This piece joins a wheel gearmotor to the plastic side wall of a robotic mower, and supports and seals the output shaft; 6,000 are needed a year. All sizes count outward from the gearbox's face, which is level with the wall's mounting face. The gearbox has four M4 threads on a 35 mm circle and a spigot 26 mm across and 2 mm high. Its M4 × 20 cap screws have heads 4 mm high, each on a flat sealing ring 4 × 7 × 1. The wall offers four screw bosses on a 62 mm circle, turned 45 degrees from those threads, and an O-ring of 2 mm cord, 42 mm inside as fitted, in a recess 1.55 mm deep. The shaft needs a 17 × 26 × 5 bearing against the spigot, then a 15 × 24 × 7 lip seal. The wheel puts 400 N on the shaft 33 mm out, and the drive reacts with 15 N m. Beyond 36 mm radius the wheel's back runs 17 mm out. Within that it is hollow, but for a hub 25 mm across that starts 19 mm out. Mud and water reach the outer side.

Bearing, seal and gearbox must share one axis, so I turn the piece from 6061-T6 bar and cut both seats and the mounting face in one chucking.

The plate is 72 mm across and 5 mm thick, which stays inside the wheel's back and covers both the O-ring and the outer screws. At 15 N m each of those four screws carries 15 / (4 × 0.031) = 121 N sideways. The flat face squeezes the O-ring from 2 to 1.55 mm, and the sealing rings close the four gearbox screw holes, which open inside it, so the gearbox joint behind it lies dry.

A nose 46 mm across reaches 17 mm out and holds the rest. The 26 mm seat takes the spigot and the bearing, and its 1 mm shoulder keeps the outer ring in. Spigot and bearing just fill the 7 mm up to that shoulder, so a bearing at its low limit of width, 0.12 mm under, has that much end play and isn't clamped. I accept that: the wheel's load always presses the same side of the outer ring, so the ring has no cause to creep, and the hub stands 2 mm clear of the nose. The 24 mm seat beyond it takes the seal, held by a 1.5 mm lip. The gearbox screws sit in counterbores 5 mm deep, which take the 1 mm sealing ring and the 4 mm head. Sunk so, they reach 20 − 12 − 1 = 7 mm into the gearbox's threads; from the nose's end they would reach only 2 mm.

The model, in build123d:

```python
"""Axle flange. Its origin lies on the face that meets gearbox and chassis."""

import math
from build123d import *

FLANGE_D = 72
FLANGE_T = 5
FLANGE_NOSE_D = 46
FLANGE_L = 17
FLANGE_PCD = 62
GEAR_PCD = 35
BEARING_D = 26
BEARING_W = 5
BEARING_AT = 2
LIP_SEAL_D = 24
FLANGE_LIP = 1.5
FLANGE_MOUTH_D = 18


def polar(r, degrees):
    return r * math.cos(math.radians(degrees)), r * math.sin(math.radians(degrees))


FLANGE_SCREWS = [polar(FLANGE_PCD / 2, 45 + 90 * k) for k in range(4)]
GEAR_SCREWS = [polar(GEAR_PCD / 2, 90 * k) for k in range(4)]
GEAR_SCREW_SEAT = FLANGE_L - 5

r, nose, seat, lip = FLANGE_D / 2, FLANGE_NOSE_D / 2, BEARING_D / 2, LIP_SEAL_D / 2
with BuildPart() as flange:
    with BuildSketch(Plane.XZ):
        Polygon((seat + 0.4, 0), (r - 0.4, 0), (r, 0.4), (r, FLANGE_T - 0.4), (r - 0.4, FLANGE_T), (nose, FLANGE_T), (nose, FLANGE_L - 0.5), (nose - 0.5, FLANGE_L),
                (FLANGE_MOUTH_D / 2, FLANGE_L), (FLANGE_MOUTH_D / 2, FLANGE_L - FLANGE_LIP), (lip, FLANGE_L - FLANGE_LIP), (lip, BEARING_AT + BEARING_W + 0.3), (lip + 0.3, BEARING_AT + BEARING_W),
                (seat, BEARING_AT + BEARING_W), (seat, 0.4), align=None)
    revolve(axis=Axis.Z)
    with Locations(Plane.XY.offset(FLANGE_L)):
        with Locations(*GEAR_SCREWS):
            CounterBoreHole(2.25, 4, FLANGE_L - GEAR_SCREW_SEAT)
        with Locations(*FLANGE_SCREWS):
            Hole(2.25)

result = flange.part
```
